- Rear wall of a protective box round a camera beside a fire monitor's nozzle.
- Datum: centre of the box's rear end.
- The box is aluminium tube, 120 mm square outside, with 6 mm walls and R10 corners.
- The camera weighs 0.8 kg and hangs by its bezel on the front wall. Its rear face ends 1 mm inside the tube and has two M5 threads, 12 mm deep, at (±26, 0).
- The camera's lead leaves through an M12 × 1.5 gland with 6 mm of thread, at (0, −20).
- The camera is sealed by itself; the box only guards it from knocks.
- Shocks of 10 g, heat and spray. 100 a year.

Two screws into the camera can hold the whole box end together. They pull the camera's bezel against the front wall and this plate against the tube. The 1 mm gap behind the camera makes sure that the plate lands on the tube first.

The plate is 6 mm thick, which gives the gland all of its thread, four turns. An M5 × 16 screw then reaches 16 − 6 − 1 = 9 mm into the camera. At 10 g the camera pulls with 0.8 × 98 = 78 N, little for two M5 screws.

Its outline matches the tube, 120 mm square with R10 corners, so no edge catches on debris. Aluminium 6061 keeps weight off the tilting nozzle. The plate is laser-cut, its gland hole is tapped, and tumbling takes off the sharp edges.

CAD program (build123d, mm):

```python
"""Camera box back. z = 0 is its outer face and z points forward, so the tube's rear end lies at z = 6; y is up."""

from build123d import *

SIDES = (-1, 1)  # right, left
CLEAR = {3: 3.4, 4: 4.5, 5: 5.5, 6: 6.6, 8: 9, 10: 11, 12: 13.5, 16: 17.5}
CAMERA_BOX = 120
CAMERA_BOX_T = 6
CAMERA_GLAND = (0, -20)


def holes(d, points):
    """Round holes in the open sketch."""
    with Locations(*points):
        Circle(d / 2, mode=Mode.SUBTRACT)


with BuildPart() as plate:
    with BuildSketch():
        RectangleRounded(CAMERA_BOX, CAMERA_BOX, 10)
        holes(CLEAR[5], [(s * 26, 0) for s in SIDES])
        holes(12, [CAMERA_GLAND])  # M12 x 1.5
    extrude(amount=CAMERA_BOX_T)

result = plate.part
```
